When a robot arm is switched off, four lithium cells keep its encoders' turn counts. Design what holds them inside the shoulder.

1. Cells: 14.5 mm across, 50 mm long, 19 g each, leads at the top. They are changed from above, without tools, and must stay put while the arm swings.
2. Mounting: two cast bosses with M3 threads at x −26, y ±35. Their tops are the datum for height; x and y are from the shoulder's upright axis.
3. A small circuit board lies 56 mm up, with holes at x −25, y ±24 for 2.9 mm tapping screws.
4. Room: a round wall of 55.5 mm radius behind. In front is a motor; stay behind x −24 between 10 and 40 mm up, and behind x −20 from 48 mm up. Two bosses, 9 mm across, stand at the round wall at x −40, y ±37, from 44 mm up.
5. Quantity: 200 a year.

The free space is a crescent between the round wall and the motor, so the cells stand upright in an arc of 45 mm radius, 21° apart. The sockets' outer walls then reach 54 mm radius, 1.5 mm inside the casting. Lowered straight, the end sockets would pass the two bosses at the wall by only 0.1 mm, which is less than a casting's tolerance. So the holder comes down 5 mm further forward, with 1.6 mm to spare, and slides back under them before the motor goes in.

Curved sockets, leaning posts and springs in one piece would need a costly mould, and 200 a year does not carry it. Sintered PA12 does it without a tool, and it is tough enough for the springs.

Each cell sits in a socket 38 mm high with 0.3 mm of play round it. A finger, 5 mm wide (4 mm at the two end cells) and 1.4 mm thick, hooks 0.8 mm over its rim. Pushed back by that much over 14 mm, it strains 1.5 × 1.4 × 0.8 / 14² = 0.9 %, which nylon bears many times. Two posts rise from the end sockets and lean forward to the board's holes, above the widest part of the motor. Two flat feet, 3 mm thick, take the M3 screws.

If the end fingers were 5 mm wide too, each post would run 0.2 mm into the edge of the one beside it, up to 4.6 mm above the socket. That would leave this finger 9.4 mm to bend, and strain it 1.5 × 1.4 × 0.8 / 9.4² = 1.9 %. So both end fingers are 1 mm narrower on the post's side, and clear it by 0.8 mm. Sintering is true to only about 0.3 mm, so a hook exactly 50 mm above its socket's floor could come too low to catch its cell. The hooks therefore lie 50.5 mm above the floors, which are 1.5 mm thick.

The model, in FreeCAD:

```python
"""Battery holder. Origin on the shoulder's upright axis, level with the undersides of its two feet."""

import FreeCAD as App
import Part
from FreeCAD import Vector
from math import acos, atan2, cos, degrees, hypot, radians, sin

COVER_HOLE = 3.6  # for M3 in moulded and sintered pieces
CELL_D, CELL_L, CELL_CIRCLE, CELL_ANGLES = 14.5, 50, 45, [180 + 21 * (k - 1.5) for k in range(4)]
HOLDER_Z, HOLDER_H, HOLDER_SCREWS = 10, 38, [(-26, 35), (-26, -35)]
FINGER_W, FINGER_T, FINGER_BARB = 5, 1.4, 0.8  # a sprung finger snaps over the rim of each cell
POST_ROOM = 1  # taken off the side of each end finger, to clear the post beside it
SOCKET_FLOOR, HOOK_PLAY = 1.5, 0.5  # the floor under a cell, and the room between its rim and the hook, for sintering's tolerance
BOARD_AT = (-25, 0, 66)  # its height and HOLDER_Z are from the shoulder's underside, 10 mm below the feet
BOARD_HOLES = 48


def polar(r, angle, centre=(0, 0)):
    return (centre[0] + r * cos(radians(angle)), centre[1] + r * sin(radians(angle)))


def tangents(circles):
    """For each circle of a counter-clockwise chain: where the outline meets it, its middle, and where it leaves."""
    normals = [degrees(atan2(b[1] - a[1], b[0] - a[0]) - acos((a[2] - b[2]) / hypot(b[0] - a[0], b[1] - a[1]))) for a, b in zip(circles, circles[1:] + circles[:1])]
    arcs = []
    for (x, y, r), start, end in zip(circles, normals[-1:] + normals[:-1], normals):
        sweep = (end - start) % 360
        arcs.append([Vector(*polar(r, a, (x, y)), 0) for a in (start, start + sweep / 2, end)])
    return arcs


def wrap(circles):
    """The face inside a chain of circles joined by tangents."""
    arcs, edges = tangents(circles), []
    for (start, middle, end), following in zip(arcs, arcs[1:] + arcs[:1]):
        edges.append(Part.Arc(start, middle, end).toShape())
        edges.append(Part.LineSegment(end, following[0]).toShape())
    return Part.Face(Part.Wire(edges))


def disc(d, at, z):
    return Part.Wire([Part.makeCircle(d / 2, Vector(*at, z))])


def cell_places():
    return [polar(CELL_CIRCLE, a) for a in CELL_ANGLES]


def board_holes():
    return [(BOARD_AT[0], s * BOARD_HOLES / 2) for s in (1, -1)]


posts = BOARD_AT[2] - HOLDER_Z
cells = [Part.makeCylinder(CELL_D / 2 + 1.7, HOLDER_H, Vector(*at, 0)) for at in cell_places()]
part = cells[0].multiFuse(cells[1:]).removeSplitter()
for (x, y), cell in zip(HOLDER_SCREWS, cell_places()[::3]):
    part = part.fuse(wrap([(x, y, 5), (*cell, 7)]).extrude(Vector(0, 0, 3))).removeSplitter()
for (x, y), cell in zip(board_holes(), cell_places()[::3]):
    sections = [disc(5, (cell[0] + 8, y), HOLDER_H - 12), disc(7, (x - 3, y), HOLDER_H + 4), disc(7, (x, y), posts - 8), disc(7, (x, y), posts)]
    part = part.fuse(Part.makeLoft(sections, True, True)).removeSplitter()
part = part.cut([Part.makeCylinder(CELL_D / 2 + 0.3, posts, Vector(*at, SOCKET_FLOOR)) for at in cell_places()])

for angle, post in zip(CELL_ANGLES, (1, 0, 0, -1)):  # post: the side of the finger on which one stands
    face, top = CELL_CIRCLE - CELL_D / 2, SOCKET_FLOOR + CELL_L + HOOK_PLAY
    width = FINGER_W - abs(post) * POST_ROOM
    side = post * POST_ROOM / 2 - width / 2
    profile = [(face - FINGER_T - 0.3, HOLDER_H - 6), (face - 0.3, HOLDER_H - 6), (face, HOLDER_H), (face, top), (face + FINGER_BARB, top), (face + FINGER_BARB, top + 0.5),
               (face - 0.6, top + 3), (face - FINGER_T, top + 3), (face - FINGER_T, HOLDER_H)]
    points = [Vector(r, side, z) for r, z in profile]
    finger = Part.Face(Part.makePolygon(points + points[:1])).extrude(Vector(0, width, 0))
    finger.rotate(Vector(0, 0, 0), Vector(0, 0, 1), angle)
    part = part.fuse(finger)

holes = [Part.makeCylinder(COVER_HOLE / 2, 4, Vector(*at, 3 - 4)) for at in HOLDER_SCREWS]
holes += [Part.makeCylinder(1.1, 9, Vector(*at, posts - 9)) for at in board_holes()]
part = part.cut(holes)

result = part
Part.show(result)
```
